- Second-stage displacer of a cryopump's cold head, holding a bed of bismuth shot. 80 K at the warm end, about 15 K at the cold end.
- Datum: warm end face. At the warm end of the 25 mm stroke the cylinder's 22 mm bore begins 30.2 mm from it; the part before that stands in the first stage's cold gas, which feeds the bed.
- A 9.9 mm link enters 11.6 mm, held by a 4 x 20 mm cross pin at 6 mm.
- Seal: split rings, 22 mm outside, 3.9 mm long together, over a spring ring of 18.4 mm bore. It must never leave the bore.
- Bed: 16 cm³ between two 17 x 2 mm filter discs.
- A plug closes the cold end: stem 16.9 mm, 12 mm long, side ports 8 mm from its shoulder. The shoulder lies at 125 mm.
- 150 N at most, 72 cycles a minute, dry helium.
- 300 a year.

The tube must hold a heavy bed and still insulate, so it is phenolic laminate, turned half from each end.

**Bed.** A 17 mm bore runs from 38 mm to the cold end. Its shoulder carries the first disc, and the plug's stem stops the second at 113 mm. Between the discs lie 71 mm, or 16 cm³. The wall is 2.4 mm.

**Seal.** The groove, with an 18 mm floor, lies from 31 to 35 mm, so at the warm end of the stroke it is still 0.8 mm inside the cylinder. Here the inner duct is only 10 mm wide and leaves a 4 mm wall. Over the 17 mm bore just 0.5 mm would remain.

**Gas.** Four 3 mm ports at 19 mm feed the bed; four at 117 mm meet the plug's. Both ends are 21 mm across, so gas reaches the ports through a 0.5 mm gap even inside the cylinder. Between them the body is 21.8 mm, to limit leakage past the bed.

**Link.** The pin bears on 10 mm of phenolic: 150 / (4 x 10) = 3.8 MPa.

The part in CadQuery (millimetres):

```python
"""Small displacer."""

import cadquery as cq

BORE_2 = 22
SMALL_DUCT = 10
SMALL_L = 125
SHOT_D = 17
SHOT_START = 38
SHOT_END = 113
SEAL_2_AT = 33
SEAL_2_L = 4
SEAL_2_BORE = 19
LINK_D, LINK_SOCKET, PIN_D, PIN_IN, PORT_D = 10, 12, 4, 6, 3
SMALL_PORTS = (19, SHOT_END + 4)


def rod(d, start, end):
    return cq.Workplane("XY", origin=(0, 0, start)).circle(d / 2).extrude(end - start)


def cross_hole(d, z, plane):
    return cq.Workplane(plane, origin=(0, 0, z)).circle(d / 2).extrude(BORE_2, both=True)


groove = (
    cq.Workplane("XY", origin=(0, 0, SEAL_2_AT - SEAL_2_L / 2))
    .circle((BORE_2 + 1) / 2)
    .circle((SEAL_2_BORE - 1) / 2)
    .extrude(SEAL_2_L)
)

body = (
    rod(BORE_2 - 1, 0, SMALL_L)
    .union(rod(BORE_2 - 0.2, SMALL_PORTS[0] + 2, SMALL_PORTS[1] - 2))
    .cut(groove)
    .faces("<Z").workplane()
    .hole(LINK_D, LINK_SOCKET)
    .faces(">Z").workplane()
    .cboreHole(SMALL_DUCT, SHOT_D, SMALL_L - SHOT_START, SMALL_L - (SMALL_PORTS[0] - 2))
)
for z in SMALL_PORTS:
    body = body.cut(cross_hole(PORT_D, z, "YZ")).cut(cross_hole(PORT_D, z, "XZ"))
body = body.cut(cross_hole(PIN_D, PIN_IN, "XZ"))

result = body
```
